This screw raises and lowers the 60 N head of a milling tailstock by hand, 300 a year. Measured down from the top of the iron upright, it turns in a 16 mm bore 15.5 mm deep, then hangs in an open pocket that ends at 101.5 mm; two fixed 4 mm pins cross the bore 9 mm down, their axes 7 mm either side of the screw's, and must carry it both ways. It drives an M8 nut 12 mm long, whose upper end travels from 39.5 to 89.5 mm down, under an 8.5 mm clearance hole, and it takes a knob with an 8 mm bore 16 mm deep and a 3 mm cross pin 8 mm above the top, while chips can reach its upper part, to about 49 mm down, through a slot when the head is low.

The load is small, so the neighbours set the sizes. I turn the screw from C45 bar in one piece and black it.

The journal is 15.96 mm across. Its groove is 4.4 mm wide with a 9.6 mm root, which leaves 0.2 mm around the two pins. They carry the weight and also stop the screw lifting, so no collar or cover plate is needed.

Below the journal the shank is a plain 8 mm down to 37.5 mm, 2 mm short of the nut at its highest. Chips arrive there, and a smooth shank gives them less to lodge in than a thread. With the head at its lowest they also reach the first 11 mm or so of the thread, which the nut needs at its highest, so brush that clean before raising the head. The M8 thread then runs to 101 mm, just clear of the pocket's end and long enough for the nut at its lowest. Its 1.25 mm pitch holds the head by friction, at the price of 40 turns for the full 50 mm.

At the top, a 7.96 mm spigot 13 mm long enters the knob and is cross-drilled 3 mm for the pin.

CAD program (build123d, mm):

```python
"""Lift screw."""

from build123d import *

PITCH = {5: 0.8, 6: 1, 8: 1.25, 10: 1.5, 12: 1.75}  # ISO metric coarse
PLAY = 0.04
END_PLAY = 0.2
EDGE = 0.5
PIN = 4
SMALL_PIN = 3
TOP = 220
PIVOT_Z, LOWER, RAISE = 177, 36.5, 13.5  # centre height 115 to 165 when level
LIFT_JOURNAL = 16
LIFT_THREAD = 8
LIFT_SPARE = 1.5  # the block meets its pocket's top before its thread meets the screw's plain shank
KEEPER_X, KEEPER_DOWN = 7, 9  # two pins that run in the lift screw's groove
BLOCK_UP = 14
BLOCK_DOWN = 22
POCKET_LOW, POCKET_TOP = PIVOT_Z - LOWER - BLOCK_DOWN, PIVOT_Z + RAISE + BLOCK_UP
PIVOT = 20
HEIGHT_KNOB = dict(d=37.5, h=12, crown=4.5, hub=14.5, hub_l=17, step=0, lobes=5, flute=14, deep=4.5, bore=8, bore_l=16, pin=SMALL_PIN, pin_at=8, pin_turn=45)


def turned(profile):
    """A solid of revolution from (radius, z), listed along z."""
    with BuildPart() as part:
        with BuildSketch(Plane.XZ):
            Polygon((0, profile[0][1]), *profile, (0, profile[-1][1]), align=None)
        revolve(axis=Axis.Z)
    return part.part


def threaded_end(d, shoulder, tip):
    """Profile of a thread: relief, crest, chamfer."""
    root, relief = d / 2 - 0.7 * PITCH[d], shoulder + 2 * PITCH[d]
    return [(root, shoulder), (root, relief), (d / 2, relief), (d / 2, tip - 0.7 * PITCH[d]), (root, tip)]


def knob_spigot(knob, shoulder):
    r, end = (knob["bore"] - PLAY) / 2, shoulder - knob["bore_l"] + 3
    return [(r - EDGE, end), (r, end + EDGE), (r, shoulder)]


KEEPER_W, KEEPER_ROOT = PIN + 2 * END_PLAY, KEEPER_X - PIN / 2 - END_PLAY
LIFT_R, LIFT_NECK = (LIFT_JOURNAL - PLAY) / 2, TOP - POCKET_TOP - 0.5
LIFT_PLAIN, LIFT_L = LIFT_NECK + BLOCK_UP + PIVOT / 2 - LIFT_SPARE, TOP - POCKET_LOW - 0.5
LIFT_PROFILE = [*knob_spigot(HEIGHT_KNOB, END_PLAY), (LIFT_R, END_PLAY), (LIFT_R, KEEPER_DOWN - KEEPER_W / 2), (KEEPER_ROOT, KEEPER_DOWN - KEEPER_W / 2),
                (KEEPER_ROOT, KEEPER_DOWN + KEEPER_W / 2), (LIFT_R, KEEPER_DOWN + KEEPER_W / 2), (LIFT_R, LIFT_NECK - EDGE), (LIFT_R - EDGE, LIFT_NECK),
                (LIFT_THREAD / 2, LIFT_NECK), (LIFT_THREAD / 2, LIFT_PLAIN), *threaded_end(LIFT_THREAD, LIFT_PLAIN, LIFT_L)]

# Hangs by its groove on the two keeper pins, z downward; plain above the nut's reach, where a lowered head bares the slot
with BuildPart() as screw:
    add(turned(LIFT_PROFILE))
    with Locations(Plane.YZ), Locations((0, -HEIGHT_KNOB["pin_at"])):
        Hole(SMALL_PIN / 2)

result = screw.part
```
